A terminal box on a food conveyor is closed by this part against 80 bar wash jets and alkaline foam. The box is 96 mm round with two flats 45.5 mm from its centre, at +20 and -20 degrees, and has a 78 mm bore; four M4 threads lie at radius 44 mm, at 45 degrees and every 90 from there, for hexagon screws on 7.6 mm lock washers that also earth the cover. A 1 mm silicone gasket with a 76 mm bore is to be squeezed to 0.8 mm, a guard stands 15 mm beyond it, and 1,500 are needed each year.

With only four screws, 62 mm apart, the plate must be stiff enough to press the gasket between them. I keep it 3 mm thick and raise the centre by 3.5 mm on a sloping ring, from 71 to 59 mm across outside, with the underside hollowed to match. The step stiffens it with less weight than a thicker disc would, and the whole stands 6.5 mm high, well inside the guard.

The underside stays flat from 69 mm outward, so the gasket is fully backed. The outline repeats the box's circle and two flats, which leaves no ledge to hold dirt and shows the fitter which way round it goes. Holes are 4.3 mm, with 1.85 mm of metal to the rim; that is thin, but the screws only clamp.

304 needs no coating and makes the earth contact through the washers. It is turned from bar, milled for flats and holes, and passivated.

The part in CadQuery (millimetres):

```python
"""Lid."""

import cadquery as cq

BOX_D = 96
PORT_FLAT = 45.5
PORT_ANGLES = (20, -20)
LID_T, LID_RISE, LID_BASE_D, LID_TOP_D, LID_SCREW_R, LID_HOLE = 3, 3.5, 71, 59, 44, 4.3
LID_CHAMFER = 0.3

# Half section of the lid, from corners (diameter, z)
LID = [(0, LID_RISE), (LID_TOP_D - 2, LID_RISE), (LID_BASE_D - 2, 0), (BOX_D, 0),
       (BOX_D, LID_T - LID_CHAMFER), (BOX_D - 2 * LID_CHAMFER, LID_T), (LID_BASE_D, LID_T),
       (LID_TOP_D, LID_T + LID_RISE), (0, LID_T + LID_RISE)]

lid = (
    cq.Workplane("XZ")
    .polyline([(d / 2, z) for d, z in LID])
    .close()
    .revolve(360, (0, 0, 0), (0, 1, 0))
)

# Flats at the ports
for angle in PORT_ANGLES:
    flat = (
        cq.Workplane("XY")
        .box(BOX_D, BOX_D, LID_T + LID_RISE, centered=(False, True, False))
        .translate((PORT_FLAT, 0, 0))
        .rotate((0, 0, 0), (0, 0, 1), angle)
    )
    lid = lid.cut(flat)

# Screw holes
holes = (
    cq.Workplane("XY", origin=(0, 0, -1))
    .polarArray(LID_SCREW_R, 45, 360, 4)
    .circle(LID_HOLE / 2)
    .extrude(LID_T + 2)
)

result = lid.cut(holes)
```
